- Carries 130 A round one leg of a line reactor and sets its inductance: 0.13 mH within 10%.
- The leg is 25 × 50 mm, with air gaps of 3 mm in total.
- Wound onto a former 35 mm wide and 64 mm deep outside, with corners of 8.5 mm and a height of 86 mm.
- The current enters by a bar 18 × 2.5 mm, upright on the middle of the former's front face. It leaves by an equal bar outside the winding, at the middle of the rear.
- An equal coil stands 65 mm away on each side. Tape adds up to 0.6 mm all round, and cooling air needs at least 6 mm between coils.
- Loss: at most 40 W hot, on a sine.
- 6,000 a year.

Entering at the front and leaving at the rear means a half turn. With 14.5 turns, μ0 × 14.5² × 1,250 mm² / 3 mm gives 0.110 mH, and flux bulging round the gaps should bring it into the band. That is to be tested.

I wind copper foil of 80 × 0.5 mm with aramid paper of 0.08 mm, one turn to a layer. The paper fills the 86 mm height and stands 3 mm beyond the foil at each edge. A mean turn is 218 mm, so 3.16 m of foil has 1.86 mΩ hot and loses 31 W.

The turns need 8.4 mm of build. I allow 10 mm at the sides and 10.5 mm at the ends, since foil never lies perfectly tight. The coil is then 55 mm wide and leaves 8.8 mm of air beside its taped neighbour. The bore is 2.5 mm deeper than the former, for the start bar. The outer corners grow to 22 mm.

The part in FreeCAD (millimetres):

```python
"""Winding. Foil and paper, wound from the start bar onto the former."""

import FreeCAD as App
import Part
from FreeCAD import Vector

WINDOW_H = 90
BAR_T = 2.5
SHEET_T = 1.5
END_PLAY = 1  # so that the upper core seats on the spacers and never on the coils
COIL_H = WINDOW_H - 2 * SHEET_T - END_PLAY
FORMER_W = 35
FORMER_D = 64
FORMER_R = 8.5
TURNS = 14.5
SIDE_BUILD, END_BUILD = 10, 10.5
LAYER_STEP, LAYER_GROOVE = 4, 0.2
COIL_R = 22


def layer(share, inset=0):
    """The winding's outline, from its bore (0) to its outside (1)."""
    width = FORMER_W + 2 * SIDE_BUILD * share - 2 * inset
    depth = FORMER_D + BAR_T + 2 * END_BUILD * share - 2 * inset
    radius = FORMER_R + (COIL_R - FORMER_R) * share - inset
    x, y = width / 2 - radius, depth / 2 - radius
    corners = [
        Part.makeCircle(radius, Vector(cx, cy - BAR_T / 2, 0), Vector(0, 0, 1), angle, angle + 90)
        for cx, cy, angle in ((x, y, 0), (-x, y, 90), (-x, -y, 180), (x, -y, 270))
    ]
    edges = []
    for corner, following in zip(corners, corners[1:] + corners[:1]):
        edges += [corner, Part.makeLine(corner.Vertexes[-1].Point, following.Vertexes[0].Point)]
    return Part.Face(Part.Wire(edges))


winding = layer(1).extrude(Vector(0, 0, COIL_H))
winding = winding.cut(layer(0).extrude(Vector(0, 0, COIL_H)))

# the layers' edges, one line for four turns
for turn in range(LAYER_STEP, int(TURNS), LAYER_STEP):
    groove = layer(turn / TURNS).extrude(Vector(0, 0, LAYER_GROOVE))
    groove = groove.cut(layer(turn / TURNS, LAYER_GROOVE).extrude(Vector(0, 0, LAYER_GROOVE)))
    winding = winding.cut(groove.translated(Vector(0, 0, COIL_H - LAYER_GROOVE)))

result = winding
Part.show(result)
```
